- Holds a 22 mm steel water pipe off the sloping shoulder of a crawler's side cover.
- Datum: the pipe's axis. The shoulder is a flat 3 mm steel sheet, 42.4 mm below it, measured square to the sheet. The sheet's upper edge lies 25.3 mm up the slope from the axis, and is welded there to the body's upright wall. The stand is fixed there for good.
- A removable cap, 54 mm long across the pipe and 20 mm wide along it, closes over the pipe. Its two M6 × 35 screws are 19 mm to either side of the axis and reach 18 mm below it. The cap's feet end 7 mm below the axis and must not touch the stand, so that the pipe is gripped.
- Crews use the pipe as a handle: 1 kN in any direction. Its wall is 2.5 mm. It runs 322 mm forward of the stand to a hose, and 462 mm aft, where it turns across to the other side's pipe. From 60 mm aft of the stand to that turn it draws in 32 mm toward the body and rises 20 mm. The sheet ends 365 mm aft, flush with the back of the body's rear wall. Nothing else holds it on this side.
- Under water, painted. 120 a year.

I cut this block from 20 mm S355 plate by laser, as wide as the cap, and weld its foot to the shoulder. The profile includes the pipe's seat, so no milling is needed; only the two screw holes are drilled and tapped, from a jig.

A foot as wide as the cap would reach 27 mm up the slope, 1.7 mm past the sheet's edge and onto its weld to the wall, so it would not sit flat. The laser's profile therefore takes 8 × 8 mm off that corner, and the foot ends 6.3 mm short of the edge. The other corner loses as much, so that the block fits both sides of the crawler and can't be welded on the wrong way round. That leaves a foot of 38 mm.

The top face lies 8 mm below the pipe's axis. That leaves 1 mm under the cap's feet, so the screws pull on the pipe and not on metal. The seat is a shallow 3 mm groove of the pipe's own radius.

The M6 threads are 13 mm deep and the screws use 10 of them.

A 1 kN pull along the pipe bends the foot with 42 N·m. On the 38 × 20 mm that the cuts leave, that is 17 MPa, so the thin sheet under it is the weaker part, and the 38 mm foot spreads the load there.

That holds only for a hand at the stand. At the pipe's front end, 1 kN square to the shoulder puts 322 N·m on the clamp. Over half of its 20 mm width that asks 32 kN of the two screws, and M6 of class 8.8 bear about 12 kN each; the pipe itself, of S235, yields at 158 N·m. So one stand a side is not enough for a handle. Each side needs two more holds, one within 120 mm of the pipe's front end and one within 120 mm of its rear turn, so that 1 kN there puts no more than 120 N·m on the pipe.

I ask both of the body's designer. The front one is this same block with its cap, 207 mm forward of this stand, where a rib stands under the sheet and 115 mm of pipe are left ahead of it. That makes 240 blocks a year. At the rear it does not fit: 342 mm aft the pipe has moved 26 mm up the slope, past the sheet's edge, and half the block would stand in the wall. There a bracket of the same 20 mm plate must be welded flat to the back of the rear wall, which puts its middle 87 mm short of the turn. It takes the same kind of cap, but the pipe crosses it 5° off square, so seat and cap must be bored together at that slant. The bracket also has to clear the lamp's arm below it and the lifting eye beside it. Until the body has both holds, this stand alone carries the pipe on its side, and crews must not use the pipe as a handle.

CAD program (CadQuery, mm):

```python
"""Pipe stand."""

import math
import cadquery as cq

COARSE = {3: 0.5, 5: 0.8, 6: 1, 8: 1.25, 10: 1.5, 12: 1.75, 16: 2, 20: 2.5}

BODY_W = 444
WALL_Y = BODY_W / 2
COVER_Y = 300
CREASE_Z = 432
SHOULDER_Z = CREASE_Z + COVER_Y - WALL_Y
PIPE_D = 22
PIPE_Y = 272
PIPE_Z = 520
CLAMP_T = 20
PIPE_CLAMP_L = 54
PIPE_CLAMP_SCREWS = (-19, 19)
CLAMP_GAP = 1
PIPE_CLAMP_SKIRT = 7
PIPE_STAND_H = (PIPE_Y - WALL_Y + PIPE_Z - SHOULDER_Z) / math.sqrt(2)
PIPE_STAND_CUT = 8  # off both corners of the foot, so that it clears the sheet's weld to the wall on either side


def tapped(at, size, depth):
    """The tool for a blind tapped hole that enters at a point and runs along -Y."""
    pitch = COARSE[size]
    r = round(size - pitch + 0.01, 1) / 2
    drill_depth = depth + 2 * pitch
    return (
        cq.Workplane("XY", origin=at)
        .polyline([
            (0, 1),
            (size / 2, 1),
            (size / 2, -depth),
            (r, -depth),
            (r, -drill_depth),
            (0, -drill_depth - r / math.tan(math.radians(59))),
        ])
        .close()
        .revolve(360, (0, 0), (0, 1))
    )


PIPE_STAND_TOP = -PIPE_CLAMP_SKIRT - CLAMP_GAP

part = (
    cq.Workplane("XY")
    .polyline([
        (-PIPE_CLAMP_L / 2, PIPE_STAND_CUT - PIPE_STAND_H),
        (-PIPE_CLAMP_L / 2, PIPE_STAND_TOP),
        (PIPE_CLAMP_L / 2, PIPE_STAND_TOP),
        (PIPE_CLAMP_L / 2, PIPE_STAND_CUT - PIPE_STAND_H),
        (PIPE_CLAMP_L / 2 - PIPE_STAND_CUT, -PIPE_STAND_H),
        (PIPE_STAND_CUT - PIPE_CLAMP_L / 2, -PIPE_STAND_H),
    ])
    .close()
    .extrude(CLAMP_T / 2, both=True)
    .cut(cq.Workplane("XY").circle(PIPE_D / 2).extrude(CLAMP_T, both=True))
)
for x in PIPE_CLAMP_SCREWS:
    part = part.cut(tapped((x, PIPE_STAND_TOP, 0), 6, 13))

result = part
```
